- Front frame of a robot's tilting screen: it frames the picture and holds the LCD module in place.
- Datum: the centre of the module's front face; depths run backward.
- Module: 326.5 × 253.5 × 12, 1.1 kg, picture area 304.1 × 228.1. Foam strips press it forward.
- A metal plate lies 14 behind the datum, with 3.8 mm holes at (±120, ±131.5). Screws come through it from the rear.
- The rear shell's edge lies 10 behind: 338 × 280 outside, corners of 20.
- People push the screen by its edge, up to 50 N.
- Cleaned daily with disinfectant wipes.
- 100 a year, with a modest tooling budget.

Inside, this frame needs locating ribs and screw bosses; outside, clean edges. Vacuum forming gives no bosses, so it is injection-moulded in ABS, with everything drawn in one direction and no slides.

The face is 4 mm thick and the module lies straight against its back. The opening is 305 × 229 mm there, 0.45 mm clear of the picture on each side, and bevels out to 311 × 235 mm at the front. Ribs centre the module with 0.3 mm of play.

Four bosses, 7.5 mm across, reach back 14 mm to the metal plate. That fixes the depth in which the foam is squeezed, and takes pushes on the edge into metal. They are cored 2.7 mm for 3.5 mm tapping screws, so no screw shows in front.

The side wall is 3 mm and stops 0.3 mm short of the rear shell. Ribs are 1.8 mm, 60% of the wall, against sink marks. Walls have 1° of draft, ribs 0.6°, and the front edge is rounded to 5 mm.

The model, in CadQuery:

```python
"""Bezel. Y runs backward and z up; the datum, the centre of the module's front face, lies at (0, -66, 0)."""

import math
import cadquery as cq

WALL = 3  # injection-moulded ABS
DRAFT = 1
RIB_DRAFT = 0.6
RIB_T = 1.8
ROOT_R = 1.2
DISPLAY_W, DISPLAY_H, DISPLAY_R = 338, 280, 20
DISPLAY_FRONT = -70
DISPLAY_SPLIT = -56
SCREEN, LCD, LCD_Y = (305, 229), (326.5, 253.5, 12), -66
LCD_GAP = 2
HEAD_PLATE_Y = LCD_Y + LCD[2] + LCD_GAP
BEZEL_SCREWS = (240, 263)


def tan(degrees):
    return math.tan(math.radians(degrees))


def corners(width, height):
    return [(x * width / 2, y * height / 2) for x in (1, -1) for y in (1, -1)]


def across(y, direction=1):
    """A workplane across the robot that faces backward (1) or forward (-1); its y is the height."""
    return cq.Workplane(cq.Plane(origin=(0, y, 0), xDir=(-direction, 0, 0), normal=(0, direction, 0)))


def bosses(d, root, tip):
    """Moulded pins or holes with draft at the bezel's screws, d across at their tips."""
    length = abs(tip - root)
    return (
        across(root, 1 if tip > root else -1)
        .pushPoints(corners(*BEZEL_SCREWS))
        .circle(d / 2 + length * tan(RIB_DRAFT))
        .extrude(length, taper=RIB_DRAFT)
    )


def ribs(points, size, height):
    """Moulded ribs that stand on the panel's front plane, with draft."""
    return across(LCD_Y).pushPoints(points).rect(*size).extrude(height, taper=RIB_DRAFT)


def rounded(width, height, radius):
    return cq.Sketch().rect(width, height).vertices().fillet(radius)


def display_outline(inset=0.0):
    return rounded(DISPLAY_W - 2 * inset, DISPLAY_H - 2 * inset, DISPLAY_R - inset)


BEZEL_RIM = DISPLAY_SPLIT - 0.3

room = (
    across(BEZEL_RIM, -1)
    .placeSketch(display_outline(WALL))
    .extrude(BEZEL_RIM - LCD_Y, taper=DRAFT)
    .faces("<Y")
    .edges()
    .fillet(ROOT_R)
)

window = (
    across(DISPLAY_FRONT)
    .placeSketch(
        *[
            rounded(SCREEN[0] + bevel, SCREEN[1] + bevel, 1 + bevel / 2).moved(cq.Location((0, 0, y - DISPLAY_FRONT)))
            for y, bevel in ((DISPLAY_FRONT, 6), (LCD_Y - 1, 0.1), (LCD_Y, 0))
        ]
    )
    .loft(ruled=True)
)

bezel = (
    across(BEZEL_RIM, -1)
    .placeSketch(display_outline())
    .extrude(BEZEL_RIM - DISPLAY_FRONT, taper=DRAFT)
    .faces("<Y")
    .edges()
    .fillet(5)
    .cut(room)
    .cut(window)
    .union(ribs([(side * (LCD[0] / 2 + 2.3), z) for side in (1, -1) for z in (-80, 0, 80)], (4, RIB_T), 8))  # they centre the panel
    .union(ribs(corners(LCD[0] / 2, LCD[1] + 11.6), (RIB_T, 11), 8))
    .union(ribs(corners(BEZEL_SCREWS[0], BEZEL_SCREWS[1] + 9), (RIB_T, 4), 8))
    .union(bosses(7.5, LCD_Y, HEAD_PLATE_Y))
    .cut(bosses(2.7, HEAD_PLATE_Y, LCD_Y))
)

result = bezel
```
